- Job: one of two long members under a beam assembly machine. They carry its two housings and the feed drive between them.
- Datum: middle of the length, on the top face.
- Housing feet lie on the top face from 615 mm outward on each side. Their M12 bolts come down on the centre line at 640, 770 and 930 mm, left and right.
- Sole plates support the underside from 610 mm outward. The top must stand 203 mm above them.
- 9.5 mm plates close both ends; over them the base is 2,060 mm long.
- A drive plate joins the inner side between 220 and 500 mm. Chain pull lifts it with up to 41 kN at the motor's peak torque, and three quarters of that can fall on one member.
- Weight from above: about 80 kN, shared by both.
- Indoors, on a workshop floor. 120 a year.

The housings stand directly over the sole plates, so their weight only squeezes the side walls. Bending comes from the chain: 31 kN on a free span of 1,220 mm gives at most 9.5 kN m, even at mid-span. A 76 x 203 x 12.7 box with its rounded corners has a section modulus of about 271 cm³, so the stress is 35 MPa.

Strength would therefore allow a thinner wall. The bolts decide it: 12.7 mm gives an M12 thread about one diameter of length, so the six holes are tapped straight into the top wall and no nuts have to be welded inside.

I saw S235 box section to 2,041 mm, which leaves room for both end plates. The threads are cut after the base is welded, so weld shrinkage doesn't move them.

The part in OpenSCAD (millimetres):

```openscad
// Base beam. x runs along it and z up; the origin is the middle of the section, 101.6 below the brief's datum on the top face.

$fn = 96;
eps = 0.01;

P10 = 9.53;
BOX_CORNER = 3;  // inside corner radius of box section
BASE_L = 2060;
BEAM_W = 76.2;
BEAM_H = 203.2;
BEAM_WALL = 12.7;
FOOT_BOLTS_X = [640, 770, 930];

// Hole in the open part, from the origin down the z axis.
module drill(d, depth) {
    translate([0, 0, -depth])
        cylinder(d = d, h = depth + eps);
}

module rounded_rectangle(w, h, r) {
    offset(r = r)
        square([w - 2 * r, h - 2 * r], center = true);
}

module box_section(w, h, wall) {
    difference() {
        rounded_rectangle(w, h, wall + BOX_CORNER);
        rounded_rectangle(w - 2 * wall, h - 2 * wall, BOX_CORNER);
    }
}

difference() {
    rotate([90, 0, 90])
        linear_extrude(height = BASE_L - 2 * P10, center = true)
            box_section(BEAM_W, BEAM_H, BEAM_WALL);

    for (side = [-1, 1], x = FOOT_BOLTS_X)
        translate([side * x, 0, BEAM_H / 2])
            drill(12, 2 * BEAM_WALL);
}
```
